The trolley of an overhead manipulator has a welded frame. I need its side member, which carries the frame's cross members to a hanging lug at each end.

Measure from the member's middle. The lugs are flat plates, 88 mm wide from 42 mm below the middle to 42 mm above it, welded square over the ends with their inner faces at 405 mm either way. Two 50 mm square cross tubes lie on top, centred 220 mm either way, and are welded down. In normal use each side carries 3.9 kN. When the loaded trolley runs into its stops, the swinging load puts about 19 kN on one side, shared equally by the two cross tubes. The frame is pushed by hand, so keep it light. It works indoors and is painted after welding. Two per machine, 40 a year.

The bump governs. Each cross tube presses with 9.6 kN, 185 mm from the lug, which makes 1.78 kN m of bending.

Square tube of 60 × 60 × 4 mm in S235 has a section modulus of about 14,500 mm³, so the stress is 123 MPa, roughly half of yield. In normal use it is about 25 MPa. A closed section also resists the twist when the load swings along the rails, and its flat top gives the cross tubes a full seat to weld on.

It is sawn square to 810 mm and needs no other shaping. The 60 mm section leaves at least 12 mm of lug standing out all round, enough for a fillet weld round each end.

Those welds seal the tube. A 4.5 mm hole in the middle of the top lets the hot air out, so that it doesn't blow through the last bit of weld. It is between the cross tubes, where neither covers it.

The model, in FreeCAD:

```python
"""Side tube. It lies along z, with its middle at the origin and its top towards +y."""

import FreeCAD as App
import Part
from FreeCAD import Vector

GAUGE = 800
CARRIAGE_T = 10
SIDE_TUBE = (60, 60, 4, 8)
SIDE_L = GAUGE + CARRIAGE_T


def rounded_bar(width, height, radius, length):
    """Rectangular bar along z, centred on the origin, with its long edges rounded."""
    bar = Part.makeBox(width, height, length, Vector(-width / 2, -height / 2, -length / 2))
    long_edges = [e for e in bar.Edges if abs(e.CenterOfMass.z) < 0.001]
    return bar.makeFillet(radius, long_edges)


def hollow(width, height, wall, radius, length):
    """Rectangular tube."""
    outer = rounded_bar(width, height, radius, length)
    inner = rounded_bar(width - 2 * wall, height - 2 * wall, radius - wall, length)
    return outer.cut(inner)


tube = hollow(*SIDE_TUBE, SIDE_L)
vent = Part.makeCylinder(2.25, 10, Vector(0, SIDE_TUBE[1] / 2, 0), Vector(0, -1, 0))
tube = tube.cut(vent)

result = tube
Part.show(result)
```
